Rear end of a servo motor, carrying bearing, brake, resolver and connectors. Datum: axis and housing joint, z 0, forward positive; y up. Sizes in mm.
- Housing: 192 square, flats 124 wide, corners cut back to radius 94 as channels for the flange bolts (circle 215, 45°), to be kept open; bore 177.93, 9 deep; 4 mm dowel at (91, 45).
- M8 screw heads, 16 wide: (±86, ±54), seated at z -7.5.
- Bearing: 62 x 16, front at z 0.2; retainer, four M4, circle 86, 45°.
- Brake: flange 132, four M6, circle 118, 0°.
- Resolver: body 52, rim 55 x 3, rear at z -52.2; clamp, three M4, circle 66, 90°.
- Cover: z -52, M5 at (±54, ±86).
- Wire sockets: 20 x 8 at radius 76 and 9 x 6 at 59, both 112°; 7 x 5 at 79, 270°. The first and the last sit in grommets with a 1.3 wall.
- Fittings, z -24, 95 from axis: power, top, x 27, M3, square 22.6; hatch lid, top, x -24.5, M4, 23.5 x 42; signal, +x side, y 0, M2.5, square 19.8.
- Protective earth: ring terminal, M5, at (52, 40), on a bare face at z -17.

Loads: 570 N radial, 890 N rearward, 43 N m. 110 °C, IP64. 20,000 yearly.

So many seats and bosses in one piece call for a die casting in A380. Nearly everything draws along the axis. The power connector's window, the hatch and the leads for the lid's screws open upward, and one slide forms them.

A 5 mm bulkhead with six ribs, 14 mm high, carries the hub. Behind it lies a 47 mm deep room for plugs and leads, and windows in it let the wire sockets through.

Bearing and resolver seats are bored in one chucking, so that the resolver runs true. The bearing's seat is 15.8 mm deep: the ring stands 0.2 mm proud and its retainer can squeeze it. The shoulder behind takes the rearward thrust. A shallow rim centres the brake's flange.

The M8 heads sit at the bottom of open pockets, 44.5 mm deep, because they bear near the joint. The three pads are milled flat for their seals. An O-ring groove runs round the spigot.

CAD program (CadQuery, mm):

```python
"""Rear shield."""

import math
import cadquery as cq

SIDE = 192
AXIS_HEIGHT = SIDE / 2
FRONT_SEAM = -20
HOUSING_L = 134
REAR_SEAM = FRONT_SEAM - HOUSING_L
REAR_L = 52
FLAT = 124
CHANNEL_FLOOR_R = 94
EDGE_R = 3
CREASE_R = 4
EAR_R = 20
LOBE_FAR, LOBE_NEAR = 86, 54
TIE_PLACES = [(a * LOBE_FAR, b * LOBE_NEAR) for a, b in ((1, 1), (-1, 1), (-1, -1), (1, -1))]
COVER_PLACES = [(a * LOBE_NEAR, b * LOBE_FAR) for a, b in ((1, 1), (-1, 1), (-1, -1), (1, -1))]
TIE_HOLE = 9
TIE_SEAT = 7.5  # of the rear shield, left under the head
POCKET_SIDE, POCKET_FLOOR, POCKET_R, POCKET_SQUARE = 75, 45.5, 9, 40
STOCK = 0.5
SKIN_DRAFT = 0.7
CORE_DRAFT = 1.5
PIN_DRAFT = 3
POCKET_DRAFT = 4
RIB_T = 4
LEAD_IN = 0.8
REAR_BORE = 178
INNER_SPIGOT_L, SPIGOT_PLAY, SPIGOT_WALL, SPIGOT_LEAD_L = 8, 0.01, 4, 1.5
REAR_SEAT_CLOSES = 0.07
REAR_SPIGOT_D = REAR_BORE - REAR_SEAT_CLOSES - SPIGOT_PLAY
RING_GROOVE_DEPTH = 1.5
RING_GROOVE_W = 2.65
RING_GROOVE_AT = 2.5
DOWEL_AT = (91, 45)
DOWEL_HOLE = (4.3, 4.5)
SLOT_FLOOR_R = 77.5
LINER_T = 0.3
COIL_OUTER_R = SLOT_FLOOR_R - LINER_T
SENSOR_T = 2.5
SENSOR_ANGLE = 270
SENSOR_SLEEVE_T = 0.75
SENSOR_R = COIL_OUTER_R + SENSOR_SLEEVE_T + SENSOR_T / 2
REAR_BEARING = (30, 62, 16)
NIP = 0.2  # by which the rear bearing and the resolver's rim stand proud, so that their clamp rings squeeze them
REAR_SEAT_L = REAR_BEARING[2] - NIP
HUB_WALL = 5
RETAINER_CIRCLE = 86
RETAINER_HOLE = 4.8
BRAKE_FLANGE_D = 132
BRAKE_CIRCLE = 118
BRAKE_HOLE = 6.6
RESOLVER_D = 52
RESOLVER_RIM_D = 55
RESOLVER_RIM_T = 3
CLAMP_CIRCLE = 66
SLIP_FIT = 0.02
BULKHEAD_T, ROOM_R, ROOM_FLAT = 5, 86, 90.5
ROOM_SIDE_W, ROOM_TOP_W, ROOM_LOBES, ROOM_CORNER = 79, 93, (113, 154), 3
PILOT_H, PILOT_WALL, PILOT_PLAY = 3, 4, 0.1
REAR_RIB_ANGLES, REAR_RIB_H, REAR_RIB_END = (15, 165, 195, 255, 285, 345), 14, 96
LOBE_CORE_D, LOBE_CORE_L = 9, 39
DIMPLE_AT, DIMPLE_D, DIMPLE_DEPTH = (74.5, 56.5), 6, 5.5
LOBE_RELIEF_AT, LOBE_RELIEF_D, LOBE_RELIEF_DEPTH = 90, 5, 8
RIB_RELIEF_AT, RIB_RELIEF_L, RIB_RELIEF_W = 92.3, 8, 3
ROOM_BAY_AT, ROOM_BAY_R, TUBE_WALL = (62, 51), 8, 4.5
EARTH_AT = (52, 40)
EARTH_BOSS_D = 11
EARTH_BOSS_H = 12
EARTH_TAP = (5, 11, 14)
CLAMP_BOSS_D, CLAMP_TAP = 8, (4, 10, 13)


def on_circle(d, count, start=0):
    """Places spread evenly on a circle of that diameter."""
    angles = [math.radians(start + 360 * i / count) for i in range(count)]
    return [(d / 2 * math.cos(a), d / 2 * math.sin(a)) for a in angles]


RETAINER_PLACES = on_circle(RETAINER_CIRCLE, 4, 45)
BRAKE_PLACES = on_circle(BRAKE_CIRCLE, 4)
CLAMP_PLACES = on_circle(CLAMP_CIRCLE, 3, 90)
PHASE_PLUG = (17.5, 5.4, 8)
BRAKE_PLUG = (6.5, 3.5, 6)
SENSOR_PLUG = (4.5, 2.5, 5)
SOCKET_WALL = 1.2
SOCKETS_ANGLE = 112
PHASE_SOCKET_R = 76
GROMMET_WALL = 1.3
SOCKET_PLAY = 0.4
FITTINGS_AT = -178
POWER_Y, SIGNAL_Y = 27, -24.5
PAD_HEIGHT, PAD_MARGIN, PAD_R = 95, 1.5, 5.5
POWER_SQUARE, POWER_SCREWS, POWER_WINDOW_D, POWER_TAP = 28, 22.6, 21, (3, 8, 10.5)
LID_W = 34
LID_L = 53
LID_SCREWS = (23.5, 42)
LID_TAP = (4, 8, 10)
HATCH_W, HATCH_L, HATCH_DEPTH, POWER_WINDOW_DEPTH = 26, 29, 7, 15.5
SOCKET_SQUARE = 25
SOCKET_SCREWS = 19.8
SOCKET_HOLE_D, SOCKET_TAP, SOCKET_RIB_W, SOCKET_RIB_FLOOR = 20, (2.5, 7.5, 9), 6.5, 83
SCREW_RIB_W, SCREW_RIB_FLOOR, LID_CORE_DEPTH = 8, 81.5, 8
COVER_TAP = 5
TAP_DRILL = {2.5: 2.05, 3: 2.5, 4: 3.3, 5: 4.2, 6: 5, 8: 6.8}


def lean(depth, angle):
    """How far a face with that draft moves over that depth."""
    return depth * math.tan(math.radians(angle))


def corners(dx, dy):
    """The four corners of a rectangle about the origin."""
    return [(a * dx / 2, b * dy / 2) for a in (-1, 1) for b in (-1, 1)]


def turned(points):
    """A round piece from its half section (r, z)."""
    return cq.Workplane("XZ").polyline(points).close().revolve(360, (0, 0), (0, 1))


def cone(z, r, far_z, far_r):
    """A cone on the z axis, from radius r at z up to far_r at far_z."""
    return cq.Solid.makeCone(r, far_r, far_z - z, cq.Vector(0, 0, z))


def at_places(places, tool, plane="XY"):
    """Copies of a solid, one at each place on the plane."""
    return cq.Workplane(plane).pushPoints(places).eachpoint(lambda loc: tool.moved(loc), True)


def rounded(width, height, radius, places=((0, 0),)):
    """Rectangles with rounded corners."""
    return cq.Sketch().push(list(places)).rect(width, height).reset().vertices().fillet(radius).reset()


def tapped_hole(tap):
    """A blind tapped hole, down from z = 0."""
    d, depth, drilled = tap
    core = TAP_DRILL[d] / 2
    return turned([(0, 0), (0, -drilled - lean(core, 31)), (core, -drilled), (core, -depth), (d / 2, -depth), (d / 2, 0)]).val()


def plain_hole(size):
    """A blind hole of that diameter and depth, down from z = 0, with the drill's point."""
    r, depth = size[0] / 2, size[1]
    return turned([(0, 0), (0, -depth - lean(r, 31)), (r, -depth), (r, 0)]).val()


def body_outline(inset=0):
    return (
        cq.Sketch()
        .rect(SIDE - 2 * inset, FLAT - 2 * inset)
        .rect(FLAT - 2 * inset, SIDE - 2 * inset)
        .circle(CHANNEL_FLOOR_R - inset)
        .clean()
        .vertices()
        .filter(lambda v: math.hypot(v.X, v.Y) < CHANNEL_FLOOR_R + 1)
        .fillet(CREASE_R + inset)
        .reset()
        .vertices()
        .filter(lambda v: math.hypot(v.X, v.Y) > AXIS_HEIGHT + EAR_R / 2)
        .fillet(EDGE_R - inset)
        .reset()
    )


def pocket_outlines(inset=0):
    """The four pockets for the tie screws' heads."""
    places = corners(2 * POCKET_SIDE + POCKET_SQUARE, 2 * POCKET_FLOOR + POCKET_SQUARE)
    return rounded(POCKET_SQUARE + 2 * inset, POCKET_SQUARE + 2 * inset, POCKET_R + inset, places)


def room_outline(grown=0):
    """The room behind the rear shield's bulkhead."""
    return (
        cq.Sketch()
        .circle(ROOM_R + grown)
        .rect(2 * (ROOM_FLAT + grown), ROOM_SIDE_W + 2 * grown)
        .rect(ROOM_TOP_W + 2 * grown, 2 * (ROOM_FLAT + grown))
        .rect(*(size + 2 * grown for size in ROOM_LOBES))
        .push(corners(2 * ROOM_BAY_AT[0], 2 * ROOM_BAY_AT[1]))  # thins the wall between each pocket and its channel
        .circle(ROOM_BAY_R + grown)
        .reset()
        .clean()
        .vertices()
        .filter(lambda v: math.hypot(v.X, v.Y) <= CHANNEL_FLOOR_R)
        .fillet(ROOM_CORNER - grown)
        .reset()
        .vertices()
        .filter(lambda v: math.hypot(v.X, v.Y) > CHANNEL_FLOOR_R)
        .fillet(ROOM_CORNER + grown)
        .reset()
    )


def spigot_section(spigot_d, bore):
    """What is turned off the shield's joint face and off its spigot."""
    r, floor = spigot_d / 2, bore / 2 - RING_GROOVE_DEPTH
    far = RING_GROOVE_AT + RING_GROOVE_W
    return [(SIDE, 0), (r, 0), (r, RING_GROOVE_AT), (floor, RING_GROOVE_AT), (floor, far), (r, far),
            (r, INNER_SPIGOT_L - SPIGOT_LEAD_L), (r - LEAD_IN, INNER_SPIGOT_L), (SIDE, INNER_SPIGOT_L)]


FITTINGS_Z = FITTINGS_AT - REAR_SEAM
POWER_PAD = cq.Plane((POWER_Y, PAD_HEIGHT, FITTINGS_Z), (0, 0, 1), (0, 1, 0))
SIGNAL_PAD = cq.Plane((SIGNAL_Y, PAD_HEIGHT, FITTINGS_Z), (0, 0, 1), (0, 1, 0))
SOCKET_PAD = cq.Plane((PAD_HEIGHT, 0, FITTINGS_Z), (0, 0, 1), (1, 0, 0))


def rear_shield_side_cores(reach=2):
    """What the die's slide forms: the window under the power connector and the hatch under the lid."""
    window_r = POWER_WINDOW_D / 2
    window = cone(-POWER_WINDOW_DEPTH, window_r - lean(POWER_WINDOW_DEPTH, PIN_DRAFT), reach, window_r + lean(reach, PIN_DRAFT))
    grown = lean(HATCH_DEPTH + reach, POCKET_DRAFT)
    hatch = (
        cq.Workplane(SIGNAL_PAD)
        .placeSketch(
            rounded(HATCH_W, HATCH_L, 2.5).moved(cq.Location((0, 0, -HATCH_DEPTH))),
            rounded(HATCH_W + 2 * grown, HATCH_L + 2 * grown, 2.5 + grown).moved(cq.Location((0, 0, reach))),
        )
        .loft(ruled=True)
    )
    wider = lean(LID_CORE_DEPTH + reach, PIN_DRAFT)
    return [
        at_places([(0, 0)], window, POWER_PAD),
        hatch,
        # leads for the lid's screws
        at_places(corners(*LID_SCREWS), cone(-LID_CORE_DEPTH, 1.15, reach, 1.15 + wider), SIGNAL_PAD),
        # lightens the lobe
        at_places([(0, -LID_SCREWS[1] / 2)], cone(-LID_CORE_DEPTH, 1.9, reach, 1.9 + wider), SIGNAL_PAD),
    ]


def joint_reliefs():
    """Cored from the rear shield's joint face: beside the tie screws, and into the roots of the ribs for the lid's screws."""
    dimple_r, lobe_r = DIMPLE_D / 2, LOBE_RELIEF_D / 2
    dimple = cone(STOCK - DIMPLE_DEPTH, dimple_r - lean(DIMPLE_DEPTH, POCKET_DRAFT), STOCK, dimple_r)
    lobe = cone(STOCK - LOBE_RELIEF_DEPTH, lobe_r - lean(LOBE_RELIEF_DEPTH, POCKET_DRAFT), STOCK, lobe_r)
    return [
        at_places(corners(2 * DIMPLE_AT[0], 2 * DIMPLE_AT[1]), dimple),
        cq.Workplane(origin=(SIGNAL_Y + LID_SCREWS[1] / 2, RIB_RELIEF_AT, STOCK))
        .slot2D(RIB_RELIEF_L, RIB_RELIEF_W)
        .extrude(-DIMPLE_DEPTH, taper=POCKET_DRAFT),
        at_places([(SIGNAL_Y - LID_SCREWS[1] / 2, LOBE_RELIEF_AT)], lobe),
    ]


def lead_ways(z, height):
    """The bulkhead's windows for the three sockets, from their narrow end up."""
    ways = []
    wider = 2 * lean(height, POCKET_DRAFT)
    for plug, radius, angle, margin in ((PHASE_PLUG, PHASE_SOCKET_R, SOCKETS_ANGLE, GROMMET_WALL), (BRAKE_PLUG, BRAKE_CIRCLE / 2, SOCKETS_ANGLE, SOCKET_PLAY),
                                        (SENSOR_PLUG, SENSOR_R, SENSOR_ANGLE, GROMMET_WALL)):
        length, width = (size + 2 * (SOCKET_WALL + margin) for size in plug[:2])
        ways.append(
            cq.Workplane(origin=(radius, 0, z))
            .slot2D(length, width, 90)
            .workplane(offset=height)
            .slot2D(length + wider, width + wider, 90)
            .loft(ruled=True)
            .rotate((0, 0, 0), (0, 0, 1), angle)
        )
    return ways


def rear_shield_blank():
    """The rear casting without what the slide forms."""
    end, floor = -REAR_L - STOCK, -BULKHEAD_T
    depth = floor - end
    seat_r, tube_r = REAR_BEARING[1] / 2 + HUB_WALL, RESOLVER_D / 2 + TUBE_WALL
    step = -REAR_BEARING[2] - 1
    room = (
        cq.Workplane(origin=(0, 0, end))
        .placeSketch(room_outline(lean(depth, CORE_DRAFT)))
        .extrude(depth, taper=CORE_DRAFT)
        .faces(">Z")
        .edges()
        .fillet(1.5)
    )
    pocket_depth = -TIE_SEAT - end
    pockets = (
        cq.Workplane(origin=(0, 0, end))
        .placeSketch(pocket_outlines(lean(pocket_depth, CORE_DRAFT / 2)))
        .extrude(pocket_depth, taper=CORE_DRAFT / 2)
    )
    casting = (
        cq.Workplane(origin=(0, 0, end))
        .placeSketch(
            body_outline(lean(STOCK - end, SKIN_DRAFT)),
            body_outline().moved(cq.Location((0, 0, STOCK - end))),
        )
        .loft(ruled=True)
        .cut(pockets)
        .cut(room)
    )

    # Spigot, the brake's pilot rim, and the hub for bearing and resolver
    outer, inner = REAR_BORE / 2 + STOCK, REAR_BORE / 2 - SPIGOT_WALL
    casting = casting.union(turned([(inner - 1.5, STOCK), (outer + 0.25, STOCK), (outer, INNER_SPIGOT_L), (inner, INNER_SPIGOT_L), (inner - 0.45, STOCK + 1)]))
    rim = BRAKE_FLANGE_D / 2 - STOCK
    casting = casting.union(turned([(rim - 0.3, STOCK), (rim + PILOT_WALL + 0.3, STOCK), (rim + PILOT_WALL, PILOT_H), (rim, PILOT_H)]))
    casting = casting.union(turned([(0, end), (tube_r, end), (tube_r + 0.8, step - 4), (seat_r, step), (seat_r + 0.4, floor - 1), (seat_r + 1.4, floor), (0, floor)]))
    casting = casting.union(at_places(CLAMP_PLACES, cone(end, CLAMP_BOSS_D / 2, floor, CLAMP_BOSS_D / 2 + lean(depth, SKIN_DRAFT))))
    rib = (
        cq.Workplane(origin=((seat_r - 2 + REAR_RIB_END) / 2, 0, floor + 1))
        .rect(REAR_RIB_END - seat_r + 2, RIB_T + 1)
        .extrude(-REAR_RIB_H - 1, taper=PIN_DRAFT)
    )
    for angle in REAR_RIB_ANGLES:
        casting = casting.union(rib.rotate((0, 0, 0), (0, 0, 1), angle))
    casting = casting.union(at_places([EARTH_AT], cone(floor - EARTH_BOSS_H - STOCK, EARTH_BOSS_D / 2, floor, EARTH_BOSS_D / 2 + 0.7)))

    # Under the fittings: ribs for their screws
    rib_l = FITTINGS_Z - LID_W / 2 - 2.5 - floor
    screw_y, socket_x = (SCREW_RIB_FLOOR + PAD_HEIGHT) / 2, (SOCKET_RIB_FLOOR + PAD_HEIGHT) / 2
    for outlines in (
        rounded(SCREW_RIB_W, PAD_HEIGHT - SCREW_RIB_FLOOR, 2.5, [(POWER_Y + k * POWER_SCREWS / 2, screw_y) for k in (-1, 1)]),
        rounded(SCREW_RIB_W + 1, PAD_HEIGHT - SCREW_RIB_FLOOR, 2.5, [(SIGNAL_Y + k * LID_SCREWS[1] / 2, screw_y) for k in (-1, 1)]),
        rounded(PAD_HEIGHT - SOCKET_RIB_FLOOR, SOCKET_RIB_W + 1, 2.5, [(socket_x, k * SOCKET_SCREWS / 2) for k in (-1, 1)]),
    ):
        casting = casting.union(cq.Workplane(origin=(0, 0, floor + 1)).placeSketch(outlines).extrude(rib_l, taper=CORE_DRAFT))

    # Cored: the hub, the lobes, and the ways for the leads
    seat, tube, shoulder = REAR_BEARING[1] / 2 - 0.3, RESOLVER_D / 2 - 0.3, STOCK - REAR_SEAT_L
    hub = (
        turned([(0, end), (tube, end), (tube - 1, shoulder), (seat - 0.7, shoulder), (seat, STOCK), (0, STOCK)])
        .edges(cq.selectors.RadiusNthSelector(2))
        .fillet(1)
    )
    earth_z = floor - EARTH_BOSS_H - STOCK
    cores = [
        hub,
        at_places(COVER_PLACES, cone(-LOBE_CORE_L, LOBE_CORE_D / 2 - 1.2, STOCK, LOBE_CORE_D / 2)),
        at_places(COVER_PLACES, cone(end, 1.95, -LOBE_CORE_L, 1.3)),
        at_places(TIE_PLACES, cone(-TIE_SEAT, TIE_HOLE / 2 - 0.8, STOCK, TIE_HOLE / 2 - 0.3)),
        at_places([EARTH_AT], cone(earth_z, 1.9, earth_z + EARTH_TAP[2] - 1, 1.3)),
        *lead_ways(floor, STOCK - floor),
        *joint_reliefs(),
    ]
    for core in cores:
        casting = casting.cut(core)
    return casting


def rear_shield_casting():
    casting = rear_shield_blank()
    for core in rear_shield_side_cores():
        casting = casting.cut(core)
    return casting


def rear_hub_bore():
    """(r, z) through the rear shield from the front: the brake's pilot, the bearing's seat, the resolver's seat."""
    pilot, seat, tube, shoulder = (BRAKE_FLANGE_D + PILOT_PLAY) / 2, REAR_BEARING[1] / 2, (RESOLVER_D + SLIP_FIT) / 2, -REAR_SEAT_L
    rim, rim_floor = RESOLVER_RIM_D / 2 + 0.2, RESOLVER_RIM_T - NIP - REAR_L
    return [(pilot + 0.5, PILOT_H), (pilot, PILOT_H - 0.5), (pilot, 0), (seat + 0.5, 0), (seat, -0.5), (seat, shoulder), (tube, shoulder),
            (tube, rim_floor), (rim, rim_floor), (rim, -REAR_L)]


shield = (
    rear_shield_casting()
    .cut(cq.Workplane(origin=(0, 0, -REAR_L)).rect(2 * SIDE, 2 * SIDE).extrude(-10))
    .cut(turned(spigot_section(REAR_SPIGOT_D, REAR_BORE)))
    .cut(turned([(0, PILOT_H), *rear_hub_bore(), (0, -REAR_L)]))
)
for places, d in ((TIE_PLACES, TIE_HOLE), (BRAKE_PLACES, BRAKE_HOLE), (RETAINER_PLACES, RETAINER_HOLE), (COVER_PLACES, COVER_TAP)):
    shield = shield.cut(cq.Workplane().pushPoints(places).circle(d / 2).extrude(SIDE, both=True))
shield = shield.cut(at_places(CLAMP_PLACES, tapped_hole(CLAMP_TAP), cq.Plane((0, 0, -REAR_L), (-1, 0, 0), (0, 0, -1))))
earth_face = cq.Plane((*EARTH_AT, -BULKHEAD_T - EARTH_BOSS_H), (1, 0, 0), (0, 0, -1))
shield = shield.cut(cq.Workplane(earth_face).circle(EARTH_BOSS_D).extrude(1))  # bare face for the earth terminal
shield = shield.cut(at_places([(0, 0)], tapped_hole(EARTH_TAP), earth_face))
shield = shield.cut(at_places([DOWEL_AT], plain_hole(DOWEL_HOLE)))
# Milled pads of the fittings
for pad, size, screws, tap in ((POWER_PAD, (POWER_SQUARE, POWER_SQUARE), (POWER_SCREWS, POWER_SCREWS), POWER_TAP), (SIGNAL_PAD, (LID_W, LID_L), LID_SCREWS, LID_TAP),
                               (SOCKET_PAD, (SOCKET_SQUARE, SOCKET_SQUARE), (SOCKET_SCREWS, SOCKET_SCREWS), SOCKET_TAP)):
    milled = rounded(size[0] + 2 * PAD_MARGIN, size[1] + 2 * PAD_MARGIN, PAD_R)
    shield = shield.cut(cq.Workplane(pad).placeSketch(milled).extrude(2))
    shield = shield.cut(at_places(corners(*screws), tapped_hole(tap), pad))
shield = shield.cut(cq.Workplane(SOCKET_PAD).circle(SOCKET_HOLE_D / 2).extrude(-(PAD_HEIGHT - SOCKET_RIB_FLOOR + 1)))

result = shield
```
